Inside a robot's column a counterweight of about 143 kg runs up and down on two round steel bars. One shoe at each end of the weight guides it on each bar. Datum: the bar's axis.
- Bar 25 mm in diameter, bright and lightly oiled.
- Speed 0.8 m/s, stroke 1,500 mm, two shifts a day.
- The weight hangs 30 mm off its centre of gravity; upper and lower shoes are 336 mm apart.
- Fixed to a steel end plate by two M6 socket screws at x = ±23, with steel sleeves of 8 mm outside and 10 mm length.
- Nuts 28 mm across corners stand at (-50, -30) and (60, -30); the column wall is at y = 34.
- Replaceable, quiet, no lubrication points.
- Quantity: 400 a year.

Acetal slides quietly on an oiled steel bar and wears before the bar does. At 400 a year a mould is not worth its price, so the shoe is milled from plate in two set-ups.

The off-centre weight turns with 143 x 9.81 x 0.03 = 42 N m. Over 336 mm that is 125 N, and as each shoe is open on one side, at worst one of them carries it all. Averaged over the bar's width of 25 mm and the shoe's length of 16 mm, the pressure is only 125/400 = 0.31 MPa. A new shoe, bored 1 mm wider than the bar, touches it only along a strip about 2 mm wide, at 4 MPa or more until it beds in. Acetal yields at about 65 MPa, so it bears that too.

The bore is 26 mm, so the two bars need not be exactly parallel. Plastic creeps under a screw head, so the screws are drawn down on the steel sleeves: each hole is 8.2 mm, with a counterbore 6 mm deep that leaves exactly the sleeve's 10 mm. The outline is 66 x 44 mm with 6 mm corners. That leaves 4.5 mm beside each counterbore, 7 mm to the nearer nut and 12 mm to the wall.

With a closed bore the shoe could not be replaced on its own: the bar is held at both ends, so the column's cap and the lift drive on it would have to come off first. So a slot 26 mm wide is milled from the bore out through one long side, which leaves 9 mm of acetal on the other side of the bar. With its screws out, the shoe slides along the bar past the nuts and comes off sideways. One shape serves all four places, and each shoe is fitted with its slot facing away from the other bar. The shoes of the two bars thus open opposite ways, and together they hold the weight both ways.

CAD program (OpenSCAD, mm):

```openscad
// Guide shoe.

$fn = 96;

eps = 0.01;

COUNTERBORE = 11;  // M6
SHOE = [66, 44, 16];
SHOE_BORE = 26;
SHOE_SCREWS = 46;
SHOE_SLEEVE = [8, 10];  // diameter, length
corner = 6;

module block(size, corner) {
    linear_extrude(size[2])
        offset(r = corner)
            square([size[0] - 2 * corner, size[1] - 2 * corner], center = true);
}

module sleeve_hole() {
    translate([0, 0, -eps])
        cylinder(d = SHOE_SLEEVE[0] + 0.2, h = SHOE[2] + 2 * eps);
    translate([0, 0, SHOE_SLEEVE[1]])
        cylinder(d = COUNTERBORE, h = SHOE[2] - SHOE_SLEEVE[1] + eps);
}

// the bore runs out through one long side, so that a worn shoe comes off its bar
module bore() {
    translate([0, 0, -eps])
        linear_extrude(SHOE[2] + 2 * eps)
            hull()
                for (y = [0, SHOE[1]])
                    translate([0, y])
                        circle(d = SHOE_BORE);
}

difference() {
    block(SHOE, corner);
    for (i = [-1, 1])
        translate([i * SHOE_SCREWS / 2, 0, 0])
            sleeve_hole();
    bore();
}
```
